Between a motor's shaft and its magnet ring there must be a light, true-running link that also drives the propeller. Heights are from the motor's foot. The shaft offers a 5.03 mm seat above a 6 mm collar whose top is at 13.8, and the propeller's plastic hub, 12.6 mm wide, sits at 16.7. The steel ring is 27.5 mm outside and 25.5 inside and ends at 12.8; fourteen magnets, 4.3 wide, are bonded in it from 5.6 to 11.1 and need even spacing. The fixed stator inside is 22 mm across; its winding reaches up to 12.5 and needs cooling air. Torque peaks at 0.13 N m, and under load it turns at 30,000 rpm. 2,000 are needed a year.

Running truth asks for turning, and low mass for aluminium; 7075 also stands the press fits. Bore and spigot are cut in one chucking, so the magnet ring follows the shaft within 0.02 mm.

The 5.00 bore presses on the shaft's 5.03, down to the collar. A 25.54 mm spigot presses 0.04 tight into the ring. Below 11.1 it runs on for 1.5 mm as a comb: fourteen gaps of 4.36 mm space the magnets and take their torque, about 11 N in all at that radius. Inside, the room is 23.5 mm wide and reaches up to 13.8, clear of the winding.

Six windows between spokes 2.6 mm wide open the shoulder outside radius 9.8, for air over the copper. On the 15 mm seat, twenty vee grooves 0.3 deep leave edges that bite into the plastic hub, so the drive doesn't rest on plain friction.

The model, in FreeCAD:

```python
"""Motor bell."""

import math
import FreeCAD as App
import Part
from FreeCAD import Vector

M5 = 5
LEAD_IN = 0.3
SEAT_EDGE = 0.2
MAGNETS = 14
MAGNET_W = 4.3
MAGNET_Z = 5.6
MAGNET_H = 5.5
BELL_D = 27.5
YOKE_BORE = 25.5
YOKE_TOP = 12.8
SPIGOT_Z = MAGNET_Z + MAGNET_H
COMB_Z, COMB_GAP = SPIGOT_Z - 1.5, MAGNET_W + 0.06  # the spigot runs on in teeth, which space the magnets and take their torque
YOKE_PRESS = 0.04
SPIGOT_D = YOKE_BORE + YOKE_PRESS
BELL_ROOM_D, BELL_CEILING = 23.5, 13.8
BELL_SHOULDER_Z, BELL_TOP, BELL_TOP_D = 13.5, 16, 22
SEAT_D, SEAT_Z = 15, 16.7
SPOKES, SPOKE_W, VENT_R, VENT_FLOOR, VENT_CORNER = 6, 2.6, 9.8, 13.3, 1.25
SERRATIONS, SERRATION_FROM, SERRATION_DEPTH = 20, 5.4, 0.3

ORIGIN, Z_AXIS = Vector(0, 0, 0), Vector(0, 0, 1)


def polar(radius, angle):
    return radius * math.cos(math.radians(angle)), radius * math.sin(math.radians(angle))


def profile(points):
    """A half section through (radius, z), to be revolved about z."""
    corners = [Vector(x, 0, z) for x, z in points]
    return Part.Face(Part.makePolygon(corners + corners[:1]))


def polar_copies(shape, count):
    """Copies of a shape, evenly spaced about z."""
    return [shape.rotated(ORIGIN, Z_AXIS, i * 360 / count) for i in range(count)]


def bell_vent():
    """One window between two spokes, about +x, open to the rim."""
    half = 180 / SPOKES
    apex = SPOKE_W / 2 / math.sin(math.pi / SPOKES)
    reach = polar(BELL_D / 2 + 2, half)
    # the corner's arc touches the spoke's side and the hub's circle
    corner_r = VENT_R + VENT_CORNER
    corner_angle = half - math.degrees(math.asin((SPOKE_W / 2 + VENT_CORNER) / corner_r))
    centre = Vector(*polar(corner_r, corner_angle), VENT_FLOOR)
    upper = [
        Vector(apex + reach[0], reach[1], VENT_FLOOR),
        centre + Vector(*polar(VENT_CORNER, half + 90), 0),
        centre + Vector(*polar(VENT_CORNER, (half + 90 + corner_angle + 180) / 2), 0),
        Vector(*polar(VENT_R, corner_angle), VENT_FLOOR),
    ]
    lower = [Vector(p.x, -p.y, p.z) for p in upper]
    edges = [
        Part.LineSegment(lower[0], upper[0]).toShape(),
        Part.LineSegment(upper[0], upper[1]).toShape(),
        Part.Arc(upper[1], upper[2], upper[3]).toShape(),
        Part.Arc(upper[3], Vector(VENT_R, 0, VENT_FLOOR), lower[3]).toShape(),
        Part.Arc(lower[3], lower[2], lower[1]).toShape(),
        Part.LineSegment(lower[1], lower[0]).toShape(),
    ]
    return Part.Face(Part.Wire(edges)).extrude(Vector(0, 0, SEAT_Z))


r, spigot, room, bore = BELL_D / 2, SPIGOT_D / 2, BELL_ROOM_D / 2, M5 / 2

# a 90 degree vee that bites into the propeller's hub
wide, narrow = 2 * SERRATION_DEPTH, 0.02
high, low = SERRATION_DEPTH, narrow - SERRATION_DEPTH
vee = Part.Face(Part.makePolygon([
    Vector(SERRATION_FROM, -narrow, low),
    Vector(SERRATION_FROM, narrow, low),
    Vector(SERRATION_FROM, wide, high),
    Vector(SERRATION_FROM, -wide, high),
    Vector(SERRATION_FROM, -narrow, low),
])).extrude(Vector(SEAT_D - 2 * SERRATION_FROM, 0, 0))
vee_end = Part.makeCone(narrow, wide, high - low, Vector(SERRATION_FROM, 0, low), Z_AXIS, 180)
vee_end = vee_end.rotated(Vector(SERRATION_FROM, 0, 0), Z_AXIS, 90)
serration = vee.fuse(vee_end).removeSplitter().translated(Vector(0, 0, SEAT_Z))

bell = profile([(bore + SEAT_EDGE, BELL_CEILING), (room, BELL_CEILING), (room, COMB_Z), (spigot - LEAD_IN, COMB_Z), (spigot, COMB_Z + LEAD_IN), (spigot, YOKE_TOP),
                (r, YOKE_TOP), (r, BELL_SHOULDER_Z), (BELL_TOP_D / 2, BELL_TOP), (SEAT_D / 2, BELL_TOP), (SEAT_D / 2, SEAT_Z),
                (bore, SEAT_Z), (bore, BELL_CEILING + SEAT_EDGE)]).revolve(ORIGIN, Z_AXIS, 360)
magnet = Part.makeBox(MAGNET_W, COMB_GAP, MAGNET_H, Vector(room - MAGNET_W / 2, -COMB_GAP / 2, SPIGOT_Z - MAGNET_H))
bell = bell.cut(polar_copies(magnet, MAGNETS))
bell = bell.cut(polar_copies(bell_vent(), SPOKES))
bell = bell.cut(polar_copies(serration, SERRATIONS))

result = bell.removeSplitter()
Part.show(result)
```
